When a sampler's needle leaves a vial, the septum drags the vial up with 3 N. This part holds it down. Millimetres from the floor under the carousel's axis: x right, y back, z up.

- Needle at (25.5, 88.4); caps reach z 81.5. A guide foot of radius 3.1 moves up and down round the needle.
- It swings about a 4 mm upright screw at (-26, 74), in a bush that clinches into a 5.35 hole.
- A follower, 5 thick, is screwed on at (0, 65.4). It runs on the carousel's deck wall, radius 63, top at z 82.5. Where the carousel has its gap, a recess in that wall lets this part swing forward, out of the syringe's way.
- A spring, 7 outside, presses it forward: 1.4 N at 20.6 long, from the frame's face at y 113.6, centred on x -8, z 91. It needs a 3 mm stud.
- The user must be able to push it back by finger.
- It carries a 2 mm rivet at (15.5, 85.5).
- Solvents drip on it. Quantity: 1,000 yearly.

A thin, flat arm fits over the deck and the caps, so this is laser-cut stainless sheet, 1.5 mm thick, with one bend. It lies at z 83.5, which is 1 mm over the deck and 2 mm over the tallest cap.

The finger ends beside the needle. Its edge stays 3.9 mm from the needle's axis, so it reaches over the cap and still clears the foot by 0.8 mm.

The 3 N act 53.5 mm from the pivot. Beside the bush's hole 13.2 - 5.35 = 7.85 mm of width remains: 160 N mm / (7.85 x 1.5² / 6) = 54 MPa, well below yield.

A tab bent up at y 93 takes the spring's stud and leaves the spring its 20.6 mm. The follower's hole lies between pivot and finger, so the finger moves further than the follower does in the recess. A tongue 6 mm wide runs back to y 107 for the user's finger. A 2.1 mm hole in the finger takes a rivet.

The model, in build123d:

```python
"""Stripper. Its finger lies over the vial's cap, beside the needle. Pushed back by its tab, it stands clear of the deck."""

import math
from build123d import *

DECK_R = 63
DECK_Z = 82.5
POCKET_R = 92
NEEDLE_X = 25.5
NEEDLE = (NEEDLE_X, math.sqrt(POCKET_R**2 - NEEDLE_X**2))
STRIPPER_Z = DECK_Z + 1
STRIPPER_T = 1.5
STRIPPER_PIVOT = (-26, 74)
FEELER_D = 5
STRIPPER_SEATS = (5.35, 2.95)
FEELER_AT = (0, DECK_R + FEELER_D / 2 - 0.1)
RIVET_AT = (15.5, 85.5)
RIVET_D = 2
STRIPPER_TAB_Y, STRIPPER_SPRING_AT, STRIPPER_GRIP = 93, (-8, 91), (-1.5, 4.5, 107)  # the finger tab: from x, to x, to y
AXES = {"x": Vector(1, 0, 0), "y": Vector(0, 1, 0), "z": Vector(0, 0, 1)}


def plane(axis, at):
    return {"x": Plane.YZ.offset(at), "y": Plane.XZ.offset(-at), "z": Plane.XY.offset(at)}[axis]


def poly(*corners, r=0):
    """Corners are (u, v), rounded by r, or (u, v, radius)."""
    with BuildSketch() as outline:
        turn = sum(a[0] * b[1] - a[1] * b[0] for a, b in zip(corners, corners[1:] + corners[:1]))
        Polygon(*[c[:2] for c in (corners if turn > 0 else corners[::-1])], align=None)
        for u, v, radius in [(*c, r)[:3] for c in corners]:
            if radius:
                fillet(outline.vertices().sort_by_distance((u, v, 0))[0], radius)
    return outline.sketch


def discs(d, *centres):
    with BuildSketch() as outline:
        with Locations(*(centres or [(0, 0)])):
            Circle(d / 2)
    return outline.sketch


def pad(sketch, axis, start, end, taper=0, mode=Mode.ADD):
    """Extrudes a sketch along an axis. With a taper, it narrows by that angle from start to end."""
    way = AXES[axis] * (1 if end > start else -1)
    prisms = [Solid.extrude(face, way * abs(end - start)) for face in (plane(axis, start) * sketch).faces()]
    if taper:
        neutral = Plane(AXES[axis] * start, z_dir=way)
        prisms = [p.draft([f for f in p.faces() if abs(f.normal_at().dot(way)) < 0.5], neutral, taper) for p in prisms]
    add(prisms, mode=mode)


def cut(sketch, axis, start, end, taper=0):
    pad(sketch, axis, start, end, taper, Mode.SUBTRACT)


(px, py), (fx, fy), (x, y), (sx, sz), t = STRIPPER_PIVOT, FEELER_AT, NEEDLE, STRIPPER_SPRING_AT, STRIPPER_T
root, top, (left, right, end) = STRIPPER_TAB_Y - 2 * t, STRIPPER_Z + t, STRIPPER_GRIP
with BuildPart() as arm:
    pad(poly((px - 6, py + 6, 4), (px - 6, py - 6, 4), (fx - 6, py - 3, 3), (fx - 2.8, fy - 3, 2.5), (fx + 2.8, fy - 3, 2.5), (fx + 7, fy + 10, 3), (x - 3, y - 10, 1), (x - 1.8, y - 5, 1),
             (x - 4.6, y + 0.4, 1), (right, y + 0.4, 2), (right, end, 2.5), (left, end, 2.5), (left, root - 4, 0.6),
             (sx + 5, root - 4, 0.6), (sx + 5, root), (sx - 5, root), (sx - 5, root - 4, 1)), "z", STRIPPER_Z, top)
    pad(poly((root - 0.5, STRIPPER_Z), (STRIPPER_TAB_Y, STRIPPER_Z, 2 * t), (STRIPPER_TAB_Y, sz + 5), (STRIPPER_TAB_Y - t, sz + 5), (STRIPPER_TAB_Y - t, top, t), (root - 0.5, top)), "x", sx - 5, sx + 5)
    cut(discs(STRIPPER_SEATS[0], STRIPPER_PIVOT) + discs(2.5, FEELER_AT) + discs(RIVET_D + 0.1, RIVET_AT), "z", STRIPPER_Z, top)
    cut(discs(STRIPPER_SEATS[1], STRIPPER_SPRING_AT), "y", STRIPPER_TAB_Y - t, STRIPPER_TAB_Y)

result = arm.part
```
